The lid of a sheet-steel control cabinet is held at the middle of the front by one M5 screw from above. The cabinet needs something for that screw to hold in.
- The front wall is 2 mm steel and can be welded on its inside.
- The screw stands 17 mm behind the wall's inner face.
- A foam strip in the lid, 4.5 mm thick, seals on the wall's top edge. The lid must come to a stop 3 mm above that edge, so that the foam is squeezed by a third and no more.
- The foam pushes the lid up with about 50 N at this screw.
- Nobody can hold a nut from below once the cabinet is wired.
- A switch behind the same wall reaches up to 58 mm below the top edge.
- One a cabinet, 40 a year.

A small angle does both jobs: its upright leg is welded to the wall, and its top leg is the lid's stop. It is 2 mm DC01, laser-cut and bent once, 40 mm long.

The upright leg is 45 mm high. Set 3 mm above the wall's edge it reaches 42 mm down, which leaves 16 mm to the switch and plenty of overlap for the weld. The top leg is 28 mm wide and has a 6.4 mm hole 17 mm from the wall, for a press-in M5 nut that can't turn or fall.

The lid rests on the angle right at the screw, so tightening it doesn't bend the leg. Only the foam does: 50 N x 17 mm on a 40 x 2 mm section is 32 MPa.

The part in CadQuery (millimetres):

```python
"""Lid tab."""

import cadquery as cq

SHEET = 2
SHEET_R = 2
LID_RAIL_H = 45
LID_RAIL_W = 28
LID_SCREW_IN = 17

CLINCH_D = 6.4
LID_TAB_L, LID_TAB_NUTS = 40, [(-LID_SCREW_IN, 0)]
length = LID_TAB_L
nuts = LID_TAB_NUTS

bend = SHEET_R + SHEET

rail = (
    cq.Workplane("XZ")
    .moveTo(0, -LID_RAIL_H)
    .lineTo(0, -bend)
    .tangentArcPoint((-bend, 0), relative=False)
    .lineTo(-LID_RAIL_W, 0)
    .lineTo(-LID_RAIL_W, -SHEET)
    .lineTo(-bend, -SHEET)
    .tangentArcPoint((-SHEET, -bend), relative=False)
    .lineTo(-SHEET, -LID_RAIL_H)
    .close()
    .extrude(length / 2, both=True)
    .copyWorkplane(cq.Workplane("XY"))
    .pushPoints(nuts)
    .hole(CLINCH_D)
)

result = rail
```
